This piece carries a disinfectant bottle on a hospital bed's end board. Datum: the middle of the bottle's base; "ahead" means away from the board.

- The bottle is 86 mm deep and 79 mm wide, with upright sides to 139 mm. Its upright corners are rounded to 8 mm and its heel to 5 mm. It must lift straight out by hand and not turn. Raised dots of 0.45 mm cover its sides from 22 mm behind to 13 mm ahead.
- The board is flat, 25 mm thick and at least 200 mm high, with a free top edge and 30 mm clear behind.
- The filled bottle weighs 10 N. Hands add either 50 N down, 4.5 mm behind the datum, or 25 N down, 48 mm ahead. It may sag 1 mm for good at most.

It goes on and off without tools, is wiped with alcohol and is steamed at 121 °C. Mass: 120 g at most. We need 50,000 a year.

Steam, wiping and 120 g point to a single stainless wire with no crevices. It is a closed loop of 4 mm cold-drawn 304, bent, butt welded and electropolished, at about 100 g. Wire of 5 mm would weigh about 160 g.

The fence leaves the bottle 0.7 mm a side. Its uprights stand ahead of the dots. Two level runs carry the base and draw together into two back wires.

The back wires lean on the board's face, and a hook with a 27 mm pocket pulls on the far side. Its mouth widens to 42 mm to find the board.

The spout load gives 25 x 94 + 10 x 46 = 2.8 Nm at the lower rear bends. Over two wires of 6.3 mm³ that is 225 MPa, or about 300 on the inside of the bend. Cold-drawn wire yields at 750 MPa. All bends share one radius, 6 mm to the wire's middle. The weld sits low in a hook leg, where the hanging load doesn't reach.

The model, in OpenSCAD:

```openscad
// Holder. The origin is 4 mm below the datum, level with the underside of the bottom runs; +X is ahead, +Z up.

$fn = 96;

BOTTLE_DEPTH = 86;
BOTTLE_WIDTH = 79;
WIRE_D = 4;
BEND_R = 6;
CRADLE_PLAY = 0.7;
CRADLE_X = (BOTTLE_DEPTH + WIRE_D) / 2 + CRADLE_PLAY;
CRADLE_Y = (BOTTLE_WIDTH + WIRE_D) / 2 + CRADLE_PLAY;
BAR_Z = 92;
ARM_ANGLE = 33;
UPRIGHT_TOP_X = 24;
UPRIGHT_FOOT_X = 19;
HOOK_Y = 13;
HOOK_TOP = 143;
HOOK_STEP_Z = 112;
HOOK_END_Z = 44;
// over a 25 mm bed board, on whose face the back wires lean; not for a lone tube
HOOK_POCKET = 27;
HOOK_STEP = 15;
HOOK_STEP_ANGLE = 45;
// the wire's ends meet here for the butt weld, whose bead is dressed off
SEAM_Z = 80;
SEAM_GAP = 0.05;

// The corners of the wire's loop, from the butt weld in the far hook leg round to it again.
function holder_corners() =
    let (
        pocket_x = -CRADLE_X - WIRE_D - HOOK_POCKET,
        mouth_x = pocket_x - HOOK_STEP,
        far = [
            [mouth_x, HOOK_Y, HOOK_END_Z],
            [mouth_x, HOOK_Y, HOOK_STEP_Z - HOOK_STEP * tan(HOOK_STEP_ANGLE)],
            [pocket_x, HOOK_Y, HOOK_STEP_Z],
            [pocket_x, HOOK_Y, HOOK_TOP],
            [-CRADLE_X, HOOK_Y, HOOK_TOP],
            [-CRADLE_X, HOOK_Y, WIRE_D / 2],
            [UPRIGHT_FOOT_X, CRADLE_Y, WIRE_D / 2],
            [UPRIGHT_TOP_X, CRADLE_Y, BAR_Z + (CRADLE_X - UPRIGHT_TOP_X) * tan(ARM_ANGLE)],
            [CRADLE_X, CRADLE_Y, BAR_Z]
        ],
        last = len(far) - 1
    )
    [
        [mouth_x, HOOK_Y, SEAM_Z],
        for (i = [1 : last]) far[i],
        for (i = [last : -1 : 0]) [far[i][0], -far[i][1], far[i][2]],
        far[0],
        [mouth_x, HOOK_Y, SEAM_Z - SEAM_GAP]
    ];

corners = holder_corners();
runs = len(corners) - 1;

function unit(v) = v / norm(v);

// Vector v turned by angle a about the unit vector axis.
function turned(v, axis, a) =
    v * cos(a) + cross(axis, v) * sin(a) + axis * (axis * v) * (1 - cos(a));

// Direction of the straight run that leaves corner i.
function heading(i) = unit(corners[i + 1] - corners[i]);

// Axis and angle of the bend at corner i.
function bend_axis(i) = unit(cross(heading(i - 1), heading(i)));
function bend_angle(i) = acos(heading(i - 1) * heading(i));

// A direction square to run i, carried along the wire without twist.
function side(i) =
    i == 0 ? [1, 0, 0] : turned(side(i - 1), bend_axis(i), bend_angle(i));

// Stations [point, direction, side] round the bend at corner i.
function bend(i) =
    let (
        u = heading(i - 1),
        s = side(i - 1),
        axis = bend_axis(i),
        angle = bend_angle(i),
        inward = cross(axis, u),
        centre = corners[i] - u * BEND_R * tan(angle / 2) + inward * BEND_R,
        steps = ceil(angle * $fn / 360)
    )
    [
        for (k = [0 : steps])
            let (a = angle * k / steps)
            [centre - turned(inward, axis, a) * BEND_R, turned(u, axis, a), turned(s, axis, a)]
    ];

// Points of the wire's round section at a station.
function section(station) =
    let (across = cross(station[1], station[2]))
    [
        for (j = [0 : $fn - 1])
            let (a = 360 * j / $fn)
            station[0] + (station[2] * cos(a) + across * sin(a)) * WIRE_D / 2
    ];

module holder() {
    path = [
        [corners[0], heading(0), side(0)],
        for (i = [1 : runs - 1]) each bend(i),
        [corners[runs], heading(runs - 1), side(runs - 1)]
    ];
    last = len(path) - 1;

    polyhedron(
        points = [for (station = path) each section(station)],
        faces = [
            [for (j = [0 : $fn - 1]) j],
            for (i = [0 : last - 1], j = [0 : $fn - 1])
                let (k = (j + 1) % $fn)
                [i * $fn + j, (i + 1) * $fn + j, (i + 1) * $fn + k, i * $fn + k],
            [for (j = [$fn - 1 : -1 : 0]) last * $fn + j]
        ],
        convexity = 10
    );
}

holder();
```
